One ring must seal the incubator's glass door and also close the gap between its hot chamber and the cool front frame. Labs pull it off by hand to clean it.

Datum: the chamber's mouth, 560 × 600 mm with R70 corners, and the frame's front face. The frame is 1.5 mm thick and its edge runs 8 mm outside the mouth line. The chamber's flange lies 9.5 mm behind the datum face and rounds into the chamber wall with R7. Between frame and flange stand ceramic spacers, starting 15.5 mm outside the mouth line.

In front, the shut glass lies 6 mm from the datum face and laps the mouth by 20 mm. The glass hinges' eyes begin 25 mm outside the mouth line. The glass is closed by a small hand knob, so the seal has to be soft.

It meets humid air at 37 °C with 5 % CO2, 70 % ethanol, and dry heat at 180 °C. Quantity: 1,500 a year.

Silicone stands 180 °C, moisture and ethanol, and it stretches enough to be pulled off. The ring is moulded in one piece, so there is no joint to leak or hold dirt.

A 1.5 mm groove clips over the frame's edge. Behind the frame its lip reaches 14 mm out from the mouth line, 1.5 mm short of the spacers. In front a flange 3.4 mm thick covers the frame to 24 mm, leaving 1 mm to the hinge eyes; its outer edge is rounded with R3.

The glass meets a thin lip, not a solid bead, since a lip bends under little force. It stands 7.5 mm high when free, so the glass at 6 mm bends it by 1.5 mm. It is about 1.2 mm thick at the tip and still has room beneath it when shut.

A skirt 3 mm thick runs 13.5 mm back and presses about 1 mm into the chamber's rounded mouth. That closes the gap to the chamber without a rigid, heat-conducting link.

CAD program (OpenSCAD, mm):

```openscad
// Chamber gasket.

$fn = 192;

THICK = 1.5;
ROOM_W = 560;
ROOM_H = 600;
ROOM_R = 70;
SEAL_W = 24;
SEAL_WEB = 8;
SEAL_H = 3.4;
SEAL_R = 3;
SEAL_LIP = [[0, 5], [10.5, 7.5], [10.8, 6.3], [3.2, SEAL_H]];  // drawn free; the glass bends it by 1.5
SEAL_FOOT = [[14, -THICK], [14, -3.3], [3, -3.3], [3, -11.9], [1.7, -13.5], [0, -13.5]];  // it clips over the frame's edge; its skirt presses on the chamber's mouth
eps = 0.01;

// x points out from the mouth's edge, y up
module section() {
    polygon(concat(
        SEAL_LIP,
        [for (a = [90:-5:0]) [SEAL_W - SEAL_R + SEAL_R * cos(a), SEAL_H - SEAL_R + SEAL_R * sin(a)]],
        [[SEAL_W, 0], [SEAL_WEB, 0], [SEAL_WEB, -THICK]],
        SEAL_FOOT
    ));
}

// one straight side, and the corner at its +y end
module side_and_corner(across, along) {
    translate([across / 2, 0, 0])
        rotate([90, 0, 0])
            linear_extrude(height = along - 2 * ROOM_R + 2 * eps, center = true)
                section();
    translate([across / 2 - ROOM_R, along / 2 - ROOM_R, 0])
        rotate_extrude(angle = 90)
            translate([ROOM_R, 0])
                section();
}

union() {
    for (a = [0, 180]) {
        rotate([0, 0, a]) side_and_corner(ROOM_W, ROOM_H);
        rotate([0, 0, a + 90]) side_and_corner(ROOM_H, ROOM_W);
    }
}
```
